- Houses the wiring and electronics of a gas probe outdoors: IP67, -20 to 60 °C.
- Datum: the neck's shoulder on the tube axis, z up; cables arrive from -x.
- Neck: 31.94 mm to z = 12, 29.94 mm to z = 27, O-ring at 17.5, circlip underside at 22.1. Flats at z = 7, 13.5 mm from the axis, face 40° either side of -x.
- Cover: M124 x 2, axis at x = -9, flange 137 mm, seated at z = 108. Skirt 22.5 mm deep; its O-ring needs a 125 mm bore.
- Board carrier: 92.5 mm across, underside at z = 38, three M3 screws on a 35 mm radius, at 0°, 120° and 240° from +x.
- Cover clamp: M4 screw at x = -83, seat at z = 108.
- Two M20 x 1.5 glands; M4 earth terminals inside and outside; a leak-test opening.
- 100 N push anywhere.
- Room: 180 x 160 mm in plan.
- 1,500 a year.

Bosses, lug and two offset drums in stainless steel suit investment casting; cutting them from bar would start with over 12 kg of steel and turn most of it into chips. Drum walls are 5.5 and 6.5 mm, and machined faces carry 1 mm of stock.

The lower drum follows the neck. The upper one follows the cover, 9 mm toward the cables. Above the carrier, its wall there stands about 23 mm outside the carrier's edge, which leaves room for wiring. The carrier still lifts out through the thread.

The neck's bore steps from 32 to 30 mm, so the O-ring passes the lock screws' holes untouched. The cover's 125 mm throat has a lead chamfer, then 13 mm of thread and a relief.

Two faced bosses at y = ±25 mm take the glands, with 16 mm of thread. Cast posts carry the board carrier and the inner earth screw; an outside pad takes the other. An inner rib feeds that pad as the metal freezes. The leak-test port is a 2.5 mm hole that a screw closes with a ball.

CAD program (CadQuery, mm):

```python
"""Housing."""

from math import cos, radians, sin, sqrt, tan
import cadquery as cq

STOCK = 1  # on cast faces that are machined
EDGE = 0.5  # chamfer of turned edges
ROOT = 0.8  # radius at the roots of cast lugs and ribs
POINT = tan(radians(20))  # rise of a 140 degree drill point
RIM_Z = 108
DRUM_X = -9
FOOT_R, CONE_R, CONE_Z = 32, 42.5, 14
BAND_R, BAND_Z, BAND_TOP = 58, 15.5, 25
LOWER_R, LOWER_TOP, UPPER_R, UPPER_Z, SHOULDER_BLEND = 55.5, 54, 66.5, 65, 6
RIM_R, RIM_H, RIM_STEP = 68.5, 7, 1
LOWER_ROOM_R, UPPER_ROOM_R, FLOOR_Z, SHELF_RISE = 50, 60, 22, 4
HUB_R, POCKET_R, POCKET_Z, POCKET_ARC, FEED_RIB_T, FEED_RIB_W = 22, 30, 7, 84, 3, 30
THROAT_D = 125
THROAT_L = 8
THROAT_LEAD = 1.5
COVER_THREAD = 124
THREAD_L = 13
RELIEF_L = 4
ENTRY_X, ENTRY_Y, ENTRY_Z, ENTRY_D, BLEND = -86, 25, 73, 29, 2
M20, M20_PITCH, M20_DEPTH, ENTRY_DEPTH, ENTRY_CORE_D = 20, 1.5, 16, 38, 16  # M20 x 1.5 cable entries, faced flat for a gland
LUG_X, LUG_W, LUG_Z, LUG_R = -89, 15, 89, 3
EYE_T, EYE_H, EYE_HOLE = 3, 6, 2.5
EARTH_X, EARTH_Z, EARTH_W = -68, 46, 10
PAD_ANGLE, PAD_R, PAD_W, PAD_ROOT_W, PAD_Z, PAD_TOP = 40, 59.5, 17, 44, 16, 33
PORT_Z, PORT_SINK, LOCK_Z, LOCK_L, LOCK_SPOT_D = 26, 1.5, 7, 20, 8
PORT_L, BALL_D, PORT_HOLE, PORT_WALL, PORT_BOSS_D, PORT_BOSS_Z = 6, 4, 2.5, 14, 12, 32
RIB_X, RIB_W, RIB_EDGE = -2, 6, [(55, 36), (61.5, 48), (64.5, UPPER_Z)]
POST_CIRCLE_R, POST_D, POST_Z, INNER_EARTH_X, INNER_EARTH_Z = 35, 10, 38, -56, 72
TAP_DEPTH, DRILL_DEPTH = 9, 11.5  # small blind threads
PITCH = {3: 0.5, 4: 0.7, 6: 1}
NECK_BORE = 30
LOCK_BORE = 32
LOCK_BORE_L = 12
FLAT_R = 13.5
CLIP_SEAT_D = 39
CLAMP_X = -83
LOCK_R = FLAT_R + LOCK_L
BALL_DEPTH = PORT_SINK + PORT_L + BALL_D / 2
PORT_DEPTH = BALL_DEPTH + sqrt(BALL_D**2 - PORT_HOLE**2) / 2 - (6 - PITCH[6] - PORT_HOLE) / 2 * POINT
EYE_X, EYE_Z = ENTRY_X + EYE_H / 2, ENTRY_Z + ENTRY_D / 2 + EYE_H / 2
POSTS = [(POST_CIRCLE_R * cos(radians(a)), POST_CIRCLE_R * sin(radians(a))) for a in (0, 120, 240)]
ENTRIES = [cq.Plane((ENTRY_X, y, ENTRY_Z), (0, 1, 0), (-1, 0, 0)) for y in (-ENTRY_Y, ENTRY_Y)]
EARTH = cq.Plane((EARTH_X, 0, EARTH_Z), (0, -1, 0), (-1, 0, 0))
INNER_EARTH = cq.Plane((INNER_EARTH_X, 0, INNER_EARTH_Z))
PADS = [cq.Plane((0, 0, 0), (-sin(a), cos(a), 0), (cos(a), sin(a), 0))
        for a in (radians(180 + PAD_ANGLE), radians(180 - PAD_ANGLE))]
PORT = cq.Plane(PADS[0].toWorldCoords((0, PORT_Z, PAD_R)), PADS[0].xDir, PADS[0].zDir)
DRUM = cq.Plane((DRUM_X, 0, 0))


def turned(*section, on=cq.Plane.XY()):
    """Revolves a half section of (radius, height) about the normal of a plane."""
    half = cq.Workplane(cq.Plane(on.origin, on.xDir, -on.yDir))
    return half.polyline(section).close().revolve(360, (0, 0, 0), (0, 1, 0))


def rod(d, start, end, on=cq.Plane.XY()):
    """A cylinder between two heights on the normal of a plane."""
    return cq.Workplane(on).workplane(offset=start).circle(d / 2).extrude(end - start)


def tapped(d, on, drilled=DRILL_DEPTH):
    """A blind thread under a plane, with its drilled hole."""
    r = (d - PITCH[d]) / 2
    return turned((0, 0), (d / 2, 0), (d / 2, -TAP_DEPTH), (r, -TAP_DEPTH), (r, -drilled), (0, -drilled - r * POINT), on=on)


def within(low, high):
    """Selects the edges that lie wholly in a box."""
    return cq.selectors.BoxSelector(low, high, boundingbox=True)


def housing_room():
    """The cored inside of the housing"""
    room = rod(2 * LOWER_ROOM_R, FLOOR_Z, LOWER_TOP + SHELF_RISE).edges("<Z").fillet(ROOT)
    room = room.union(
        cq.Workplane(origin=(0, 0, LOWER_TOP + SHELF_RISE))
        .circle(LOWER_ROOM_R)
        .workplane(offset=UPPER_Z - LOWER_TOP)
        .center(DRUM_X, 0)
        .circle(UPPER_ROOM_R)
        .loft()
    )
    room = room.union(rod(2 * UPPER_ROOM_R, UPPER_Z + SHELF_RISE, RIM_Z + STOCK, DRUM))
    # Two pockets lighten the foot between the posts
    section = (
        cq.Sketch()
        .polygon([(HUB_R, POCKET_Z), (POCKET_R, POCKET_Z), (CONE_R, FLOOR_Z), (HUB_R, FLOOR_Z), (HUB_R, POCKET_Z)])
        .vertices("<Y")
        .fillet(BLEND)
    )
    pocket = cq.Workplane("XZ").placeSketch(section).revolve(POCKET_ARC, (0, 0, 0), (0, 1, 0))
    for middle in (60, -60):
        room = room.union(pocket.rotate((0, 0, 0), (0, 0, 1), middle - POCKET_ARC / 2))
    return room


def housing_casting():
    """As cast, with stock on the faces that are machined."""
    # Foot cone, band and lower drum
    casting = turned((0, -STOCK), (FOOT_R - STOCK * (CONE_R - FOOT_R) / CONE_Z, -STOCK), (CONE_R, CONE_Z), (BAND_R, BAND_Z), (BAND_R, BAND_TOP),
                     (LOWER_R, BAND_TOP + BLEND), (LOWER_R, LOWER_TOP), (0, LOWER_TOP))
    casting = (
        casting.edges("%CIRCLE")
        .filter(lambda e: CONE_Z - 1 < e.Center().z < BAND_TOP + BLEND + 1)
        .fillet(BLEND)
    )
    # Shoulder, upper drum and rim
    casting = casting.union(
        cq.Workplane(origin=(0, 0, LOWER_TOP))
        .circle(LOWER_R)
        .workplane(offset=UPPER_Z - LOWER_TOP)
        .center(DRUM_X, 0)
        .circle(UPPER_R)
        .loft()
    )
    casting = casting.union(
        turned((0, UPPER_Z), (UPPER_R, UPPER_Z), (RIM_R - RIM_STEP, RIM_Z - RIM_H - RIM_STEP), (RIM_R, RIM_Z - RIM_H),
               (RIM_R, RIM_Z - RIM_STEP), (RIM_R - RIM_STEP - STOCK, RIM_Z + STOCK), (0, RIM_Z + STOCK), on=DRUM)
    )
    casting = casting.edges().filter(lambda e: abs(e.Center().z - LOWER_TOP) < 0.01).fillet(SHOULDER_BLEND)
    # Cable bosses
    reach = ENTRY_D / 2 + 1
    for entry in ENTRIES:
        y = entry.origin.y
        casting = casting.union(rod(ENTRY_D, STOCK, ENTRY_X / 2, entry))
        casting = casting.edges(
            within((DRUM_X - RIM_R, y - reach, ENTRY_Z - reach), (ENTRY_X / 2, y + reach, ENTRY_Z + reach))
        ).fillet(BLEND)
    # Lug of the cover clamp, and earth pad
    lug = (
        cq.Workplane()
        .box(-LUG_X, LUG_W, RIM_Z + STOCK - LUG_Z, centered=(False, True, False))
        .edges("|Z")
        .fillet(LUG_R)
        .translate((LUG_X, 0, LUG_Z))
    )
    casting = casting.union(lug)
    casting = casting.edges(
        within((DRUM_X - RIM_R - 1, -LUG_W / 2 - 1, LUG_Z - 1), (DRUM_X - LOWER_ROOM_R, LUG_W / 2 + 1, RIM_Z))
    ).fillet(ROOT)
    earth_pad = (
        cq.Workplane()
        .box(-EARTH_X / 2, EARTH_W, EARTH_W, centered=(False, True, True))
        .edges("|X")
        .fillet(1)
        .translate((EARTH_X - STOCK, 0, EARTH_Z))
    )
    casting = casting.union(earth_pad)
    casting = casting.edges(
        within((-LOWER_R - 5, -EARTH_W, EARTH_Z - EARTH_W), (-LOWER_ROOM_R, EARTH_W, EARTH_Z + EARTH_W))
    ).fillet(ROOT)
    # Eye for a tag, on the far cable boss
    eye = (
        cq.Workplane()
        .box(4 * EYE_H, EYE_T, 2 * EYE_H, centered=(False, True, False))
        .edges("|Y")
        .fillet(BLEND)
        .translate((ENTRY_X, ENTRY_Y, EYE_Z - 1.5 * EYE_H))
    )
    casting = casting.union(eye)
    # A gusset under the shoulder on each side
    gusset = (
        cq.Workplane("YZ", origin=(RIB_X, 0, 0))
        .polyline(RIB_EDGE + [(-y, z) for y, z in reversed(RIB_EDGE)])
        .close()
        .extrude(RIB_W / 2, both=True)
    )
    casting = casting.union(gusset)
    # Its own straight edges slope or lie level; those at its root are upright or curved
    casting = (
        casting.edges(within((RIB_X - RIB_W / 2 - 1, -RIM_R, RIB_EDGE[0][1] - 1), (RIB_X + RIB_W / 2 + 1, RIM_R, UPPER_Z)))
        .filter(lambda e: e.geomType() != "LINE" or abs(e.tangentAt(0.5).z) > 0.999)
        .fillet(ROOT)
    )
    # Two flat pads that run out into the band
    root_top = PAD_TOP + PAD_R - LOWER_ROOM_R
    for pad in PADS:
        casting = casting.union(
            cq.Workplane(pad)
            .workplane(offset=LOWER_ROOM_R)
            .moveTo(0, (PAD_Z + root_top) / 2)
            .rect(PAD_ROOT_W, root_top - PAD_Z)
            .workplane(offset=PAD_R - LOWER_ROOM_R)
            .moveTo(0, (PAD_Z + PAD_TOP) / 2)
            .rect(PAD_W, PAD_TOP - PAD_Z)
            .loft()
        )
        top_root = pad.toWorldCoords((0, PAD_TOP + PAD_R - LOWER_R, LOWER_R)).toTuple()
        casting = casting.edges(cq.selectors.NearestToPointSelector(top_root)).fillet(BLEND)
    casting = casting.cut(housing_room())
    # A rib inside feeds the earth pad from the foot as the casting freezes
    casting = casting.union(
        cq.Workplane(origin=(-LOWER_ROOM_R, 0, FLOOR_Z))
        .ellipse(FEED_RIB_T, FEED_RIB_W / 2)
        .extrude(LOWER_TOP + SHELF_RISE - FLOOR_Z)
    )
    # Seat for the circlip, posts for the carrier and the inner earth screw
    casting = casting.union(rod(CLIP_SEAT_D, FLOOR_Z, FLOOR_Z + STOCK))
    for x, y in POSTS:
        casting = casting.union(rod(POST_D, FLOOR_Z, POST_Z + STOCK, cq.Plane((x, y, 0))))
    casting = casting.union(rod(POST_D, LOWER_TOP + SHELF_RISE, INNER_EARTH_Z + STOCK, cq.Plane((INNER_EARTH_X, 0, 0))))
    # Boss behind the leak-test port
    casting = casting.union(
        rod(PORT_BOSS_D, FLOOR_Z, PORT_BOSS_Z, cq.Plane(PORT.zDir * (PAD_R - PORT_WALL + PORT_BOSS_D / 2)))
    )
    # Cored bores; the neck's is blind, so that the feeder has the whole foot to stand on
    casting = casting.cut(rod(NECK_BORE - 2 * STOCK, STOCK, FLOOR_Z + STOCK))
    for entry in ENTRIES:
        casting = casting.cut(rod(ENTRY_CORE_D, STOCK, -ENTRY_DEPTH, entry))
    return casting


THROAT = [((THROAT_D + THROAT_LEAD) / 2, RIM_Z), (THROAT_D / 2, RIM_Z - THROAT_LEAD), (THROAT_D / 2, RIM_Z - THROAT_L)]
NECK_SEAT = [(LOCK_BORE / 2 + EDGE, 0), (LOCK_BORE / 2, EDGE), (LOCK_BORE / 2, LOCK_BORE_L),
             (NECK_BORE / 2, LOCK_BORE_L + (LOCK_BORE - NECK_BORE) / 2 / tan(radians(30))), (NECK_BORE / 2, FLOOR_Z + STOCK)]

thread_end = RIM_Z - THROAT_L - THREAD_L
# Foot and rim are faced to height
housing = housing_casting().intersect(
    cq.Workplane().box(4 * RIM_R, 4 * RIM_R, RIM_Z, centered=(True, True, False))
)
# Throat for the cover's seal, thread and relief
housing = housing.cut(turned((0, RIM_Z), *THROAT, (0, RIM_Z - THROAT_L), on=DRUM))
housing = housing.cut(rod(COVER_THREAD, thread_end, RIM_Z, DRUM))
housing = housing.cut(rod(THROAT_D, thread_end - RELIEF_L, thread_end, DRUM))
# Bore for the neck, stepped so that its seal passes the lock screws' holes untouched
housing = housing.cut(turned((0, 0), *NECK_SEAT, (0, FLOOR_Z + STOCK)))
housing = housing.cut(rod(CLIP_SEAT_D + 1, FLOOR_Z, FLOOR_Z + STOCK))
for entry in ENTRIES:
    for d, depth in ((M20 - M20_PITCH, ENTRY_DEPTH), (M20, M20_DEPTH)):
        housing = housing.cut(rod(d, 0, -depth, entry))
    housing = housing.cut(rod(ENTRY_D + 1, 0, STOCK, entry))
housing = housing.cut(rod(1.5 * EARTH_W, 0, STOCK, EARTH))
housing = housing.cut(rod(EYE_HOLE, -EYE_T, EYE_T, cq.Plane((EYE_X, ENTRY_Y, EYE_Z), (1, 0, 0), (0, 1, 0))))
for on in (EARTH, cq.Plane((CLAMP_X, 0, RIM_Z)), INNER_EARTH):
    housing = housing.cut(tapped(4, on))
for x, y in POSTS:
    housing = housing.cut(tapped(3, cq.Plane((x, y, POST_Z))))
for top in [(x, y, POST_Z) for x, y in POSTS] + [(INNER_EARTH_X, 0, INNER_EARTH_Z)]:
    housing = housing.cut(rod(POST_D + 1, 0, STOCK, cq.Plane(top)))
# Leak-test port: its screw presses a ball on the edge of the small hole
housing = housing.cut(tapped(6, PORT, PORT_DEPTH))
housing = housing.cut(rod(PORT_HOLE, 0, -PORT_WALL - STOCK, PORT))
# The neck's lock screws
for pad in PADS:
    lock = cq.Plane((0, 0, LOCK_Z), pad.xDir, pad.zDir)
    housing = housing.cut(rod(6, 0, LOCK_R, lock))
    housing = housing.cut(rod(LOCK_SPOT_D, LOCK_R, CONE_R, lock))

result = housing
```
